In a servo motor's holding brake, a steel armature must move 0.2 mm along the shaft to grip, yet have no play in rotation. This part joins it to the hub on the shaft. The hub has a flange 57 mm across, a 25 mm body behind it and three 3 mm rivets on a 48 mm circle; the armature has three more on the same circle, midway between. With the brake closed the part carries up to 5 Nm, where the brake slips at its highest friction. It must pull the armature back with 100 to 200 N: 80 N of magnet pull remains on release, and any more spring force costs grip. 6,000 a year.

Sliding pins or splines would need play, so I let a flat spring do both jobs. It is stiff in its own plane, where the torque runs, and bends easily along the axis.

It is a ring 57 mm outside and 34 mm inside, with six 3.1 mm holes at 60°. Hub and armature take every other hole, so the ring forms six short leaves 11.5 mm wide. The torque puts 5 / (3 × 0.024) = 69 N on each rivet. The bore clears the hub's body by 4.5 mm.

Thickness sets the force, and stiffness rises with its cube, so the strip's tolerance matters. At 0.76 mm I estimate 120 to 165 N with the brake closed, which is to be tested. The material is hard-rolled 301 stainless strip. Piercing and blanking leaves it flat, and no heat treatment follows that could warp it.

The part in CadQuery (millimetres):

```python
"""Brake spring."""

import cadquery as cq

HUB_FLANGE_D = 57
LEAF_T, LEAF_BORE = 0.76, 34
RIVET_CIRCLE = 48
RIVET_HOLE = 3.1

spring = (
    cq.Workplane("XY")
    .circle(HUB_FLANGE_D / 2)
    .circle(LEAF_BORE / 2)
    .extrude(LEAF_T)
    .cut(
        cq.Workplane("XY")
        .polarArray(RIVET_CIRCLE / 2, 45, 360, 6)
        .circle(RIVET_HOLE / 2)
        .extrude(LEAF_T)
    )
)

result = spring
```
